A squeegee under a cleaning robot swings 20° to each side about an upright screw. A bearing piece is needed between its plate and the yoke above.

Datum: the pivot's axis, on the top face of the squeegee's plate.
- The plate is stainless steel, 6 mm thick, and ends 16 mm ahead of the axis.
- The yoke is a 3 mm stainless sheet. A bush of 10.04 mm outside diameter stands out 1.5 mm below it and must not bear the load on the plate.
- The shoulder screw leaves 6 mm between plate and head, for this piece, the yoke and the bush's 1 mm flange.
- A stop pin, 8 mm thick, stands 24 mm behind the axis.
- If the blade catches on the floor, one side is pressed with about 600 N.
- Dirty water and detergent, no grease.
- 200 a year.

Stainless on stainless would gall without grease, so a plastic ring parts them. Acetal slides well when wet and hardly swells. A flat ring is laser cut from sheet, with no tooling.

It is 1.5 mm thick. Uncut, the bush stands out just as much: that leaves 0 mm to spare for wear or for a thin sheet, and any thinner ring would let the bush bear on the plate. So the yoke's designer is asked to have the bush cut back by 0.5 mm, so that it stands out only 1 mm. Until that is done, the ring misses the brief and must not be fitted. The ring can then wear by up to 0.5 mm, and must be replaced before it is down to 1 mm. With the yoke's 3 mm and the flange's 1 mm the stack comes to 5.5 of the 6 mm, which leaves 0.5 mm of play for a free swing. A 2 mm ring would clear the uncut bush, but take up all of that play.

The bore is 10.3 mm, so the ring is centred by the bush and clears it. The outside is 30 mm: it stays 1 mm inside the plate's front edge and 5 mm from the stop pin. A wide ring also steadies the squeegee against tipping. If the blade catches, 600 N on half of the ring is about 2 MPa, which acetal bears.

The part in OpenSCAD (millimetres):

```openscad
// Slide washer.

$fn = 96;

BUSH_D = 10;
SLIDE_WASHER_T = 1.5;

d = 30;
inside = BUSH_D + 0.3;
length = SLIDE_WASHER_T;
eps = 0.01;

difference() {
    cylinder(d = d, h = length);
    translate([0, 0, -eps])
        cylinder(d = inside, h = length + 2 * eps);
}
```
